Two of these, on the jaws of an air gripper, hold flat metal parts against a grinding belt. 3,000 are needed a year.

- Each jaw has two M4 threads, 10 mm apart along its travel, with 6 mm centring sleeves that stand 2.3 mm out. The inner thread is 27 mm from the gripper's centre when open and 19 mm when closed.
- The jaw's top is 30 mm long in the direction of travel and 14 mm wide. It stands 6 mm above the gripper's body, on which screw heads stand 5 mm high.
- Parts are 6 to 18 mm thick.
- Two rubber pads, 16 × 48 × 2 mm, touch the part on each side. They stand upright, 72 mm apart between centres, so that the belt can't twist the part out.
- Each jaw presses with 300 N.
- The wrist swings fast, and hot grit flies about.

The pad face has to suit 6 to 18 mm. I set the finger's inner face 15 mm inward of the first screw. With 2 mm pads the gap is then 20 mm open and 4 mm closed.

Two pads 72 mm apart and 16 mm wide span 88 mm, so the finger is 90 mm wide. It is 60 mm high, which holds the 48 mm pads above the foot.

The section is an L: an upright blade 9 mm thick on a foot 7 mm thick. Under 300 N at the pads' middle the blade sees about 7 MPa if its whole width bears, and 44 MPa if only the 14 mm over the jaw do. The thinner foot is held only there: less the inner screw's hole and sleeve seat, that width sees about 140 MPa. 6061-T6 yields at 240 MPa or more, so it holds, but a soft temper would not. The blade also leaves 1.5 mm beside a 9 mm washer on the inner screw.

Aluminium 6061-T6 keeps the moving weight low. A sawn length of flat bar needs one milled step, two holes and two sleeve seats 2.5 mm deep. Black anodising protects it from grit.

The part in build123d (millimetres):

```python
"""Finger. The origin is on the inner screw's axis, at the foot's underside; x points away from the gripper's centre, and z up the blade."""

import math
from typing import NamedTuple
from build123d import *

LEAD_IN = 0.6
PITCH = {3: 0.5, 4: 0.7, 5: 0.8, 6: 1, 8: 1.25, 10: 1.5, 12: 1.75, 16: 2, 20: 2.5}
TAP_DRILL = {3: 2.5, 4: 3.3, 5: 4.2, 6: 5, 8: 6.8, 10: 8.5, 12: 10.2, 16: 14, 20: 17.5}
CLEAR = {3: 3.4, 4: 4.5, 5: 5.5, 6: 6.6, 8: 9, 10: 11, 12: 13.5, 16: 18}
PLUG_PITCH = 1
PORT_POINT = 118  # point angle of long drills; this part needs none
DRILL_POINT = 140
SIDES = {"+Z": ((1, 0, 0), (0, 0, 1)), "-Z": ((1, 0, 0), (0, 0, -1)), "+X": ((0, 1, 0), (1, 0, 0)),
         "-X": ((0, 1, 0), (-1, 0, 0)), "+Y": ((1, 0, 0), (0, 1, 0)), "-Y": ((1, 0, 0), (0, -1, 0))}


def facing(side, x=0, y=0, z=0):
    """The plane of a face that looks toward that side."""
    return Plane((x, y, z), x_dir=SIDES[side][0], z_dir=SIDES[side][1])


CENTRE = [(0, 0)]


class Pocket(NamedTuple):
    """A milled face, recess or bore. size: a diameter, or (length, width, corner radius)."""
    name: str
    face: Plane
    size: object
    depth: float = 0
    stock: float = 0  # metal that stands over the face
    cored: float = 0  # diameter that is open before
    kind: str = "plain"  # plain, fit (finished, with a lead-in) or face (an open flat)
    points: list = CENTRE


class Holes(NamedTuple):
    """Drilled holes; tapped ones have their thread's diameter and depth."""
    name: str
    face: Plane
    points: list
    d: float
    depth: float
    kind: str = "plain"  # plain, tap, ream or flat (a counterbore)
    through: bool = False
    stock: float = 0
    passage: float = 0  # a hole with a fine thread is drilled on to this depth; this part has none

    @property
    def drill(self):
        return self.d - PLUG_PITCH if self.passage else {"tap": TAP_DRILL.get(self.d), "ream": self.d - 0.2}.get(self.kind, self.d)

    @property
    def drilled(self):
        """Depth of the drill's full diameter."""
        return self.passage or (self.depth if self.through else self.depth + {"tap": 3 * PITCH.get(self.d, 0), "ream": 0.5}.get(self.kind, 0))


def spun(points, at=Plane.XY):
    """The solid of revolution of (radius, height) points about a plane's normal."""
    return Solid.revolve(Face(Wire.make_polygon([(r, 0, z) for r, z in points])), 360, Axis.Z).moved(at.location)


def rod(d, z0, z1, at=Plane.XY):
    return Solid.make_cylinder(d / 2, z1 - z0, at.offset(z0))


def shifted(face, u, v):
    return Plane(face.from_local_coords((u, v)), x_dir=face.x_dir, z_dir=face.z_dir)


def slab(length, width, radius, at=Plane.XY):
    """A rectangle with round corners, as a face."""
    with BuildSketch() as outline:
        if 2 * radius < width:
            RectangleRounded(length, width, radius)
        else:
            SlotOverall(length, width)
    return outline.face().moved(at.location)


def removed(cut):
    """The solids that a feature takes away."""
    top = cut.stock + 0.01
    if isinstance(cut, Holes):
        r, core = cut.d / 2, cut.drill / 2
        point = 0 if cut.through or cut.kind == "flat" else core / math.tan(math.radians((PORT_POINT if cut.passage else DRILL_POINT) / 2))
        section = [(0, top), (r, top), (r, -cut.depth)]
        section += [(core, -cut.depth), (core, -cut.drilled)] if cut.drilled > cut.depth else []
        tool = spun(section + [(0, -cut.drilled - point)])
    elif isinstance(cut.size, tuple):
        tool = Solid.extrude(slab(*cut.size, Plane.XY.offset(-cut.depth)), (0, 0, cut.depth + top))
    elif cut.kind == "fit":
        r = cut.size / 2
        tool = spun([(0, top), (r + LEAD_IN + top, top), (r, -LEAD_IN), (r, -cut.depth), (0, -cut.depth)])
    else:
        tool = rod(cut.size, -cut.depth, top)
    return [tool.moved(shifted(cut.face, *p).location) for p in cut.points]


def machine(cuts):
    """Cuts the features into the part that is being built."""
    for cut in cuts:
        add(removed(cut), mode=Mode.SUBTRACT)


SLEEVE = {4: 6, 5: 8}  # screw, and diameter of the centring sleeve round it; two sleeves locate the finger
SLEEVE_L = 5


def sleeve_seats(face, points, screw):
    return Pocket("sleeve seats", face, SLEEVE[screw], SLEEVE_L / 2, points=points)


FINGER, FINGER_FOOT, FINGER_BLADE, FINGER_BOLTS = (30, 90, 60), 7, 9, [(0, 0), (10, 0)]
FINGER_CUTS = [
    Pocket("step", facing("+Z", FINGER_BLADE - FINGER[0] / 2 + 22, 0, FINGER_FOOT), (44, FINGER[1] + 34, 8), stock=FINGER[2] - FINGER_FOOT),
    Holes("screws", facing("-Z"), FINGER_BOLTS, CLEAR[4], FINGER_FOOT, through=True),
    sleeve_seats(facing("-Z"), FINGER_BOLTS, 4),
]

with BuildPart() as finger:
    Box(*FINGER, align=(Align.CENTER, Align.CENTER, Align.MIN))
    machine(FINGER_CUTS)

result = finger.part
```
